An infrared receiver sits inside a sensor head and looks straight up. It has to see 940 nm echoes that arrive level, from every side. We need the piece that brings them to it.

Take the head's flat top as zero. There is a 3.7 mm round hole on the receiver's axis, and the receiver's top is 6.6 mm below. The piece may stand up to 4 mm above the head, where it is the highest point of the aircraft.

That makes it the first thing to touch the ground when a beginner tips the drone over: allow 8.5 N straight down. None of it may reach the receiver, which is soldered to a thin board. Daylight should be kept out as far as possible. Expect rain drops, dust and fingers. 100,000 pieces a year.

Level light has to turn through 90°. A solid clear peg with a 45° hollow cone in its top does that without a coating, as long as the cone is dry: light meets the cone at 45°, more than polycarbonate's critical angle of about 39°, and is reflected down the stem. The peg is round, so it works alike from all sides.

Left open, the cone does not stay dry. It is a cup 2.8 mm across, and where a rain drop lies in it the critical angle rises to about 57°: light that arrives at 45° then mostly goes on through the drop and out of the peg's far side, and the receiver goes nearly blind. So the cone is closed with a black polycarbonate lid, 4.2 mm in diameter and 0.6 thick, glued on all round with the air left inside. For its seat the head's top edge is not rounded, which leaves a flat ring 0.77 mm wide; the whole stands 3.7 mm above the roof, within the 4 allowed.

Polycarbonate also takes knocks, and can be dyed to pass infrared and stop daylight.

The head above the roof is 4.4 mm in diameter and 3.1 high without the lid. A 5 mm collar rests on the roof round the 3.7 mm hole. That ring is 8.9 mm², so 8.5 N presses on it with about 1 MPa. Should a stone press on the lid's middle alone, 8.5 N bends it with about 42 MPa; polycarbonate yields at about 60. The stem is 3.6 mm in diameter and ends 0.6 mm above the receiver, so no load gets there. Its end is bevelled to find the hole, and the collar is glued down.

It is moulded, parted under the collar and gated at the collar's edge, away from the light's path. The lid is a piece of its own, a plain disc that is moulded apart; the program below builds the peg, with the lid's seat.

CAD program (CadQuery, mm):

```python
"""Receiver dome. A light guide that stands on the sensor head: the hollow cone in its top turns echoes from all round down onto the receiver. A black lid, 4.2 in diameter and 0.6 thick, is glued on the flat ring round the cone and keeps it dry. It is a piece of its own, not drawn here.

The origin is on the receiver's axis, 22.7 below the head's flat top (HEAD_TOP); z points up.
"""

import cadquery as cq

HEAD_TOP = 22.7
DOME_D = 4.4
DOME_TOP = 25.8
COLLAR_D = 5
DOME_STEM = 3.6
RECEIVER_SIZE = (4, 5, 4)
SENSOR_Z = 11.3
BOARD_THICK = 0.8


foot = SENSOR_Z + BOARD_THICK + RECEIVER_SIZE[2] + 0.6
dome = (
    cq.Workplane("XZ")
    .polyline([(0, foot), (DOME_STEM / 2 - 0.3, foot), (DOME_STEM / 2 - 0.05, foot + 0.3), (DOME_STEM / 2, HEAD_TOP), (COLLAR_D / 2, HEAD_TOP),
               (COLLAR_D / 2, HEAD_TOP + 1), (DOME_D / 2, HEAD_TOP + 1), (DOME_D / 2 - 0.03, DOME_TOP), (1.4, DOME_TOP), (0, DOME_TOP - 1.4)])
    .close()
    .revolve(360, (0, 0, 0), (0, 1, 0))
)

result = dome
```
